Suction of 3,200 Pa holds a window cleaning robot on the glass, and this wheel, turning clockwise as seen from the inlet at 24,000 rpm with 0.016 N m, has to produce it from damp air. Distances run from the motor's seat toward the inlet: the ground shaft is 5 mm across with two flats 4.2 mm apart, 4.3 mm long, and goes on as an M4 stud for a 9 mm washer and nut; a separate front plate, welded on later, has a 29 mm inlet, and its inner face is a cone from 11.2 mm at 15.7 mm radius to 8.5 mm at 30 mm radius. The housing's bore narrows from 64.4 mm at its foot to 63 mm at its roof, which lies 0.5 mm behind the seat. The yearly need is 30,000.

At 60 mm diameter and 24,000 rpm the tip runs at 75 m/s, and 3,200 Pa is then 0.47 of density times speed squared, within reach of backward-curved blades. The rim clears the housing by at least 1.5 mm.

- Spinning stresses a thin ring by 1,360 kg/m³ x 75² = 7.7 MPa, which PA6-GF30 carries easily. Leaving the front plate separate lets blades and back be moulded with a plain two-part mould.
- Nine blades, 1.3 mm thick, taper from 8.4 mm high at the inlet to 5.7 mm at the rim, following the front plate's cone.
- The blades' inner ends stand 1.2 mm higher and centre the front plate in its inlet before welding.
- The bore is 4.96 mm, pressed on the 5 mm shaft, and its flats take the torque.
- The hub is 4.5 mm long, 0.2 mm more than the ground shaft, so the nut clamps the hub and not the shaft's step.

CAD program (FreeCAD, mm):

```python
"""Impeller. With its front welded on, it is pressed on the rotor and balanced there to grade G6.3.

The motor's seat is at z = 45, and the inlet lies toward -z."""

import math
import FreeCAD as App
import Part
from FreeCAD import Vector

GRIP = 0.02  # a side, for the press fit on the shaft; seat and nut also hold the hub
FAN_BASE_Z = 65.5
IMPELLER_R, INLET_R, BLADES, BLADE_T, IMPELLER_BACK, HUB_Z = 30, 14.5, 9, 1.3, (42.2, 44), 40.5
FRONT_Z = (33.8, 36.5)
FRONT_T = 1.2
BELL_H = 20.5
FAN_SHAFT = (5, 4.3, 2.1)
FAN_SEAT_Z = FAN_BASE_Z - BELL_H


def slope(height, draft):
    return abs(height) * math.tan(math.radians(draft))


def turned(*profile):
    """Revolves an outline of (radius, height) about z."""
    points = [Vector(r, 0, z) for r, z in profile]
    face = Part.Face(Part.makePolygon(points + points[:1]))
    return face.revolve(Vector(0, 0, 0), Vector(0, 0, 1), 360)


def two_flats(d, flat, z0, z1):
    """A round bar from z0 to z1, with flats at x = -flat and x = flat."""
    bar = Part.makeCylinder(d / 2, z1 - z0, Vector(0, 0, z0))
    return bar.common(Part.makeBox(2 * flat, 2 * d, z1 - z0, Vector(-flat, -d, z0)))


def slot_arc(camber, width, z):
    """Outline of a round-ended slot along a clockwise arc through three points."""
    start, middle, end = [p + Vector(0, 0, z) for p in camber]
    centre = Part.Circle(start, middle, end).Center
    a, b, c = [(p - centre).normalize() * (width / 2) for p in (start, middle, end)]
    up = Vector(0, 0, 1)
    arcs = [
        Part.Arc(start + a, middle + b, end + c),
        Part.Arc(end + c, end + c.cross(up), end - c),
        Part.Arc(end - c, middle - b, start - a),
        Part.Arc(start - a, start - a.cross(up), start + a),
    ]
    return Part.Wire([arc.toShape() for arc in arcs])


eye, pilot = INLET_R + FRONT_T, FRONT_Z[0] - 1.2

# curved backward
camber = [
    Vector(r * math.cos(math.radians(a)), -r * math.sin(math.radians(a)), 0)
    for r, a in ((11, 0), (20.5, 36), (IMPELLER_R - 1, 60))
]
tip_t = BLADE_T - 2 * slope(IMPELLER_BACK[0] - pilot, 0.6)
blade = Part.makeLoft(
    [slot_arc(camber, BLADE_T, IMPELLER_BACK[0]), slot_arc(camber, tip_t, pilot)], True, True
)
blade = blade.cut(turned(
    (INLET_R - 0.05, pilot - 1), (INLET_R - 0.05, FRONT_Z[0]), (eye, FRONT_Z[0]),
    (IMPELLER_R, FRONT_Z[1]), (IMPELLER_R, pilot - 1),
))
blades = [blade.rotated(Vector(0, 0, 0), Vector(0, 0, 1), i * 360 / BLADES) for i in range(BLADES)]

impeller = turned(
    (0, HUB_Z), (5.5, HUB_Z), (8, IMPELLER_BACK[0]), (IMPELLER_R, IMPELLER_BACK[0]),
    (IMPELLER_R, IMPELLER_BACK[1]), (7, IMPELLER_BACK[1]), (6.5, FAN_SEAT_Z), (0, FAN_SEAT_Z),
)
impeller = impeller.cut(two_flats(FAN_SHAFT[0] - 2 * GRIP, FAN_SHAFT[2], HUB_Z, FAN_SEAT_Z))
lead_in = (FAN_SHAFT[0] + 0.6) / 2
impeller = impeller.cut(Part.makeCone(0, lead_in, lead_in, Vector(0, 0, FAN_SEAT_Z - lead_in)))
impeller = impeller.multiFuse(blades).removeSplitter()

result = impeller
Part.show(result)
```
